In each winding head of a 750 V servo motor, the inner and outer legs of the coils cross, and those of different phases must not touch. The insulation between them goes into a ring-shaped gap from 60.4 to 61.4 mm radius; on every third coil, 0.25 mm tape narrows it to between 60.7 and 61.1. Measured from the end of the stack, slot liners reach out 3 mm, the separators between the coil layers reach 6 mm at 61 mm radius, with the inner coil sides out to 60.7 mm radius beneath them, and the legs join at 24 mm. Everything is later set in resin and works at class F heat. With two heads a motor, 6,000 are needed a year.

A strip of film rolled into a ring fills this gap and can be laid in while the coils are being wound. It is die-cut from aramid-faced PET, which suits class F, and its ends lap.

The film is 0.25 mm thick, because only about 0.4 mm is left where coils are taped on both sides, and 0.3 mm between the separators and the inner coil sides. The lap, at 0.5 mm, therefore has to lie at an untaped coil, and over its length one of the two ends has to be cut back by 3 mm on the stack's side, so that only a single layer lies under the separators. The ring's inner radius is 60.72 mm, which puts it just inside the separators.

It starts 3.03 mm from the stack, clear of the slot liners, and so laps the separators by 2.9 mm: no open path is left where slot insulation ends and head insulation begins. It stops at 23.7 mm, just short of where the legs join, for a width of 20.7 mm.

The part in CadQuery (millimetres):

```python
"""Phase paper. A ring of film between the inner and the outer legs of a winding head, where the phases cross. Origin: the end of the stack."""

import cadquery as cq

LINER_T, LINER_CUFF, RESIN = 0.25, 3, 0.03
LAYER_R = 61
COIL_LEG = 24
TAPE_T = 0.25
PAPER_R = LAYER_R - RESIN - LINER_T
PAPER_Z = (LINER_CUFF + RESIN, COIL_LEG - TAPE_T - 2 * RESIN)

start, end = PAPER_Z
paper = (
    cq.Workplane("XY")
    .workplane(offset=start)
    .circle(PAPER_R + LINER_T)
    .circle(PAPER_R)
    .extrude(end - start)
)

result = paper
```
